On the end of a robot's cross shaft sits a swinging frame, and outside that a wheel that must turn freely. This part keeps the frame on the shaft and carries the wheel. Datum: the frame's outer face, z outward along the shaft.

- The shaft's end, 10 mm across, stands out to z 5. It has an M6 thread, 12 mm deep.
- The frame has an 11 mm square hole and sits on a square of the shaft, which ends at z -0.3.
- The frame must be pressed home, not the shaft's end.
- The wheel has a brass bush with a 16 mm bore, from z 0.2 to 9.5. Beyond that it opens to 20 mm, up to z 12.
- Nothing may stand out past z 12.
- Radial load up to 200 N, at 130 rpm.
- Mud and water, little grease.
- 400 a year.

One turned piece can do both jobs: a sleeve that pushes on the frame, with its outside as the wheel's journal. The journal is 15.94 mm in the 16 mm bush. At 200 N on 16 x 9.3 mm the pressure is only 1.3 MPa, mild for brass on steel.

A head 18 mm across starts at z 9.7 and keeps the wheel on. The bush ends at 9.5, so the wheel has 0.2 mm of play at each side and cannot be clamped by mistake.

Inside, a 10 mm bore fits over the shaft's end and centres the cap. It is 5.5 mm deep where the shaft stands out 5, so the screw's force goes into the frame. An M6 countersunk screw pulls it home and lies flush at z 12.

Stainless 303 turns easily and does not rust under the running face, where paint or plating would wear off.

The part in CadQuery (millimetres):

```python
"""Hub cap."""

import cadquery as cq

FRAME_T = 6
DISC_GAP = 3.5
DISC_WIDTH = 11
CLEARANCE = {2: 2.4, 2.5: 2.9, 3: 3.4, 4: 4.5, 5: 5.5, 6: 6.6}

CAP_LENGTH = DISC_GAP - FRAME_T / 2 + DISC_WIDTH + 0.5


def make_hub_cap():
    """Presses the frame on its square, and is the outer wheel's journal."""
    return (
        cq.Workplane("XY")
        .circle((16 - 0.06) / 2)
        .extrude(CAP_LENGTH - 2.3)
        .faces(">Z").workplane()
        .circle(18 / 2)
        .extrude(2.3)
        .faces("<Z").workplane()
        .hole(10, 5.5)
        .faces("<Z").edges().chamfer(0.3)
        .faces(">Z").edges().chamfer(0.4)
        .faces(">Z").workplane()
        .cskHole(CLEARANCE[6], 2.24 * 6, 90)
    )


result = make_hub_cap()
```
